A lens carrier in a wafer stepper needs a spacer that sets its distance from a mirror once, at build. The spacer is clamped between a flat pad and the carrier's 91 x 100 mm flange, whose 91 mm runs toward the wafer. Nominal thickness is 2 mm, but each one is brought to a measured value between 1.6 and 2.4 mm. Taking the optical axis as datum, an 89.97 mm spigot passes through, four M4 screws stand on a 75 mm square, and pocket walls rise 55 mm away on the two sides beside the wafer direction. Toward the wafer nothing may reach beyond 47 mm. Shocks load the joint with under 150 N besides the screws' clamping. It works in clean room air, without grease or plating, and 40 are needed each year.

Thickness and parallel faces are what count here, so I cut the outline by laser from 304 sheet, then grind and lap both faces to the measured value. Stainless needs no coating that would upset the thickness.

A closed ring round the spigot would have only 1.5 mm of width left at the 47 mm limit. I stop the part at 45.5 mm, level with the flange, and open that side with a 50 mm gap, which makes a horseshoe. The 91 mm bore clears the spigot by half a millimetre all round, so the shim never competes to centre the carrier.

It is 108 mm wide, 1 mm short of each pocket wall, and those walls keep it square to about 1.5 degrees while the carrier goes in. That leaves 8.5 mm of metal beside the bore. The four holes are 5 mm, plain clearance for M4. A shim turned by those 1.5 degrees has its holes 1.4 mm out of line, more than their 0.5 mm of play round the screws, so once the carrier is in, a 3 mm pin through the flange's holes brings them into line before the screws follow.

The part in build123d (millimetres):

```python
"""Shim. A horseshoe, open toward the wafer; the walls beside the pad keep it roughly square."""

from build123d import *

SCREW_CLEAR = 5
SCREW_SPAN = 75
SCREWS = [at.position for at in GridLocations(SCREW_SPAN, SCREW_SPAN, 2, 2)]
SHIM_T, SHIM_BORE, SHIM_W, SHIM_GAP, SHIM_R = 2, 91, 108, 50, 12  # lapped to between 1.6 and 2.4, to suit the glass
FLANGE_W = 91

with BuildPart() as shim:
    with BuildSketch():
        with Locations((FLANGE_W / 2, 0)):
            RectangleRounded((FLANGE_W + SHIM_W) / 2, SHIM_W, SHIM_R, align=(Align.MAX, Align.CENTER))
            Rectangle(FLANGE_W, SHIM_GAP, mode=Mode.SUBTRACT)
        Circle(SHIM_BORE / 2, mode=Mode.SUBTRACT)
        with Locations(*SCREWS):
            Circle(SCREW_CLEAR / 2, mode=Mode.SUBTRACT)
    extrude(amount=SHIM_T)

result = shim.part
```
